A spraying drone's thin plastic canopy has two round service ports on its shoulder, and we need one cover that closes both against spray and rain. The ports are 14 mm in diameter, 20 mm to each side of the cover's centre, in a wall 1.9 mm thick that is almost flat there and slopes at 48° to the horizontal. The cover must stay on in the rotors' downwash, yet come off without tools in a gloved hand and go back on many times. Nothing inside the canopy can help to hold it. 500 a year.

Both ports have to be sealed and the cover held by the same two holes, so it carries two hollow plugs, 40 mm apart. I mould it in TPU, which is soft enough to snap in again and again.

Each plug is 14.1 mm in diameter where it passes the wall, for a light squeeze against spray. Just behind the wall a bead swells it to 14.6 mm. The plug's wall is only about 1 mm, so the bead can fold inward going through. The bead's back slopes, so a firm pull releases it, and the soft part can be stripped from the mould.

The cover itself is an 84 x 28 mm shell, 12 mm high with 2 mm walls, drafted and rounded on top. A glove can't get under its edge, so a tab 14 mm wide reaches 14 mm beyond one end and rises 6 mm clear of the canopy. Lifting it peels one plug out before the other.

The part in FreeCAD (millimetres):

```python
"""Hatch."""

import math
import FreeCAD as App
import Part
from FreeCAD import Vector

CANOPY_WALL = 1.9
HATCH_L, HATCH_W, HATCH_H, HATCH_WALL, HATCH_LIP = 84, 28, 12, 2, 1.5
PORT_D, PORT_Y = 14, 20  # service ports under the hatch
PLUG_WALL, PLUG_BEAD, PLUG_BACK = 1, 0.3, 30  # the hatch's plugs in them; the angle places the bead's crest, and its back leans about 26 from the axis, as the plug is 0.05 over the port's radius
TAB_W, TAB_L, TAB_T, TAB_RISE = 14, 14, 1.6, 6  # to peel the hatch off from its rear end


def tan(angle):
    return math.tan(math.radians(angle))


def half_section(points):
    """The outline that a turned piece is revolved from."""
    corners = [Vector(x, 0, z) for x, z in points]
    return Part.Face(Part.makePolygon(corners + corners[:1]))


def rounded_rectangle(length, width, radius, z):
    x, y = length / 2 - radius, width / 2 - radius
    up = Vector(0, 0, 1)
    return Part.Wire([
        Part.makeLine(Vector(x + radius, -y, z), Vector(x + radius, y, z)),
        Part.makeCircle(radius, Vector(x, y, z), up, 0, 90),
        Part.makeLine(Vector(x, y + radius, z), Vector(-x, y + radius, z)),
        Part.makeCircle(radius, Vector(-x, y, z), up, 90, 180),
        Part.makeLine(Vector(-x - radius, y, z), Vector(-x - radius, -y, z)),
        Part.makeCircle(radius, Vector(-x, -y, z), up, 180, 270),
        Part.makeLine(Vector(-x, -y - radius, z), Vector(x, -y - radius, z)),
        Part.makeCircle(radius, Vector(x, -y, z), up, 270, 360),
    ])


def hatch_body(wall=0):
    top = HATCH_H - wall
    lip_inset = HATCH_LIP * tan(1)
    top_inset = lip_inset + (top - HATCH_LIP) * tan(12)
    sections = []
    for z, inset in ((0, 0), (HATCH_LIP, lip_inset), (top, top_inset)):
        inward = wall + inset
        sections.append(rounded_rectangle(HATCH_L - 2 * inward, HATCH_W - 2 * inward, 8 - inward, z))
    body = Part.makeLoft(sections, True, True)
    rim = [e for e in body.Edges if e.CenterOfMass.z > top - 0.01]
    return body.makeFillet(3 - wall, rim)


def hatch_plug():
    r, under = PORT_D / 2, -CANOPY_WALL
    bore, crest = r - PLUG_WALL, under - PLUG_BEAD / tan(PLUG_BACK)
    outline = half_section([(bore - 0.2, HATCH_H - 1), (r + 0.2, HATCH_H - 1), (r + 0.05, 0), (r + 0.05, under), (r + PLUG_BEAD, crest), (r - 0.2, under - 3), (bore, under - 3)])
    return outline.revolve(Vector(0, 0, 0), Vector(0, 0, 1), 360)


def hatch_tab(thick):
    """Rises from the hatch's rear end, which lies toward +X."""
    root, tip = (HATCH_L / 2 - 1, 0), (HATCH_L / 2 + TAB_L, TAB_RISE)
    points = [root, tip, (tip[0], tip[1] + thick), (root[0], thick)]
    corners = [Vector(x, -TAB_W / 2, z) for x, z in points]
    return Part.Face(Part.makePolygon(corners + corners[:1])).extrude(Vector(0, TAB_W, 0))


hatch = hatch_body().cut(hatch_body(HATCH_WALL))
plugs = [hatch_plug().translated(Vector(x, 0, 0)) for x in (-PORT_Y, PORT_Y)]
hatch = hatch.fuse([hatch_tab(TAB_T)] + plugs).removeSplitter()

result = hatch
Part.show(result)
```
